A power board needs a carrier that takes its heat to the floor of an aluminium case, and on which it slides into that case. Datum: centre of the carrier's underside; x across, y back.

- The board's underside must sit 4.7 mm above the floor. Four M3 standoffs, 5.5 mm across flats, clamp it at (±23, ±22.5); their studs reach 4.4 mm below the board's underside.
- Soft pads, 1.5 mm thick when free and 10 x 16 mm (16 along y), carry about 1 W each. Their centres are (-31.5, -1), (-10.5, -1), (10.5, -1) and (36, -18.5). They want 10 to 25% squeeze.
- M3 screws from below at (±21, ±12.5) pull the carrier to the floor and earth the case through it. They reach 3.6 mm above the floor.
- Room: x ±44; y from -30.2, where solder tails hang 1.4 mm under the board, to +29.6.

Make 2,000 a year for 50 °C service.

The height between floor and board is 4.7 mm. A 3.5 mm plate with 1.2 mm bosses fills it and squeezes the 1.5 mm pads by 20%. An error of 0.1 mm in boss height already moves that to 13 or 27%, so bosses and field are milled in one set-up.

Flat bar in 6061-T6 conducts well and takes threads. It is sawn, milled on both faces, drilled and tapped, and stays bare for the earth path.

The plate is 82 mm wide, so its edge comes level with the outermost pad at x = 41. It is 57.15 mm long, which keeps it 1.6 mm behind the solder tails; they hang lower than its top face. About 1 mm stays free at the rear.

The bosses are 6.5 mm across and so carry the whole hexagon of a standoff. All eight M3 holes go right through: the studs get 4.4 mm of thread, and the screws from below use the full 3.5 mm.

CAD program (CadQuery, mm):

```python
"""Cooling plate. It slides in on the housing's floor with the boards already on it. The underside is z = 0."""

import cadquery as cq

FLOOR = 6.6
M3 = 3
SOCKET_AXIS = 6.3
PUMP_Z = 19.2
BOARD = 1.6
POWER_TOP = PUMP_Z - SOCKET_AXIS
GAP = POWER_TOP - BOARD - FLOOR
COOLER_W = 82
COOLER_L = 57.15
COOLER_T = 3.5
BOSS_D = 6.5
BOSSES = [(x, y) for y in (-22.5, 22.5) for x in (-23, 23)]
COOLER_TAPS = [(x, y) for y in (-12.5, 12.5) for x in (-21, 21)]

result = (
    cq.Workplane("XY")
    .box(COOLER_W, COOLER_L, COOLER_T, centered=(True, True, False))
    .pushPoints(BOSSES)
    .circle(BOSS_D / 2)
    .extrude(GAP)
    .faces(">Z")
    .workplane(origin=(0, 0, 0))
    .pushPoints(BOSSES + COOLER_TAPS)
    .hole(M3)
)
```
